A small brushed motor drives a toy's gear train at 6000 rpm, and this is the first gear on its shaft. The shaft is 2 mm steel, knurled, and ends 9.2 mm from the motor's face.

It meets a nylon wheel with 36 teeth of module 0.5, 20 degree pressure angle and a profile shift of -0.4, at a centre distance of 11.6 mm. That wheel's teeth lie 5.9 to 8.4 mm from the motor's face. The stage must reduce 3.6:1. A wall stands 9.8 mm from the motor's face, and another ends at 2.3 mm.

Torque reaches about 2 mN m when the toy is held. The gears are greased and closed in. Volume is 100,000 a year.

A ratio of 3.6 against 36 teeth means ten teeth of module 0.5. Ten teeth would be undercut at a 20 degree pressure angle, so I shift the profile outward by 0.4 module, matching the wheel's inward shift. This also leaves 1.1 mm of plastic between tooth root and bore. The tips are shortened slightly to keep a land on them.

It is moulded in acetal, which runs well on the nylon wheel. The load is small: 2 mN m / 2.5 mm = 0.8 N at the teeth.

The bore is 1.95 mm for a press fit on the 2 mm knurled shaft, with a lead-in at both ends so it can go on either way round. At 3.5 mm long and flush with the shaft's end, it covers the wheel's teeth with 0.2 mm to spare on one side and 0.8 mm on the other. It may therefore stand at most 0.2 mm proud of the shaft.

CAD program (OpenSCAD, mm):

```openscad
// Motor pinion. z = 0 is its end nearer the motor, 5.7 mm from the motor's face; z points to the shaft's end.

$fn = 96;

MODULE = 0.5;
PINION_TEETH = 10;
SHIFT = 0.4;  // modules, outward on pinions and inward on wheels
BACKLASH = 0.03;  // modules off each flank
PIN_D = 2;
MOTOR_PINION_WIDTH = 3.5;
PRESSURE_ANGLE = 20;
FLANK_STEPS = 12;

// A hole along z with a lead-in at each end.
module bore(d, start, end, lead = 0.3) {
    r = d / 2;
    rotate_extrude()
        polygon([[0, start - 0.2], [r + lead + 0.2, start - 0.2], [r, start + lead],
                 [r, end - lead], [r + lead + 0.2, end + 0.2], [0, end + 0.2]]);
}

function degrees(radians) = radians * 180 / PI;

function polar(r, angle) = r * [cos(angle), sin(angle)];

// Points of the arc from a through b to c.
function arc(a, b, c, steps = FLANK_STEPS) =
    let (u = b - a, v = c - a,
         centre = a + [v.y * (u * u) - u.y * (v * v), u.x * (v * v) - v.x * (u * u)] / (2 * cross(u, v)),
         from = a - centre, to = c - centre,
         first = atan2(from.y, from.x),
         sweep = atan2(cross(from, to), from * to))
    [for (i = [0:steps]) centre + polar(norm(from), first + sweep * i / steps)];

// Half the angle of an involute tooth at a radius.
function half_tooth(teeth, shift, r) =
    let (pitch_r = MODULE * teeth / 2,
         angle = acos(min(1, pitch_r * cos(PRESSURE_ANGLE) / r)),
         thickness = MODULE * (PI / 2 + 2 * shift * tan(PRESSURE_ANGLE) - 2 * BACKLASH))
    degrees(thickness / (2 * pitch_r) + tan(PRESSURE_ANGLE) - tan(angle)) - PRESSURE_ANGLE + angle;

// An involute pinion along z, with a tooth on +x. Its tips are shortened to keep a land.
module gear(teeth, width, shift) {
    pitch_r = MODULE * teeth / 2;
    root = pitch_r - MODULE * (1.25 - shift);
    tip = pitch_r + MODULE * (shift + 1 - 0.15 * shift / SHIFT);
    foot = max(root, pitch_r * cos(PRESSURE_ANGLE));
    middle = (foot * 1.2 + tip * 0.8) / 2;

    function at(k, side, r) = polar(r, 360 * k / teeth + side * half_tooth(teeth, shift, r));

    linear_extrude(width)
        polygon([for (k = [0:teeth - 1]) each [
            if (root < foot) at(k, -1, root),
            each arc(at(k, -1, foot), at(k, -1, middle), at(k, -1, tip)),
            each arc(at(k, 1, tip), at(k, 1, middle), at(k, 1, foot)),
            if (root < foot) at(k, 1, root)
        ]]);
}

difference() {
    gear(PINION_TEETH, MOTOR_PINION_WIDTH, SHIFT);
    bore(PIN_D - 0.05, 0, MOTOR_PINION_WIDTH, 0.2);  // pressed on until the shaft's end is flush
}
```
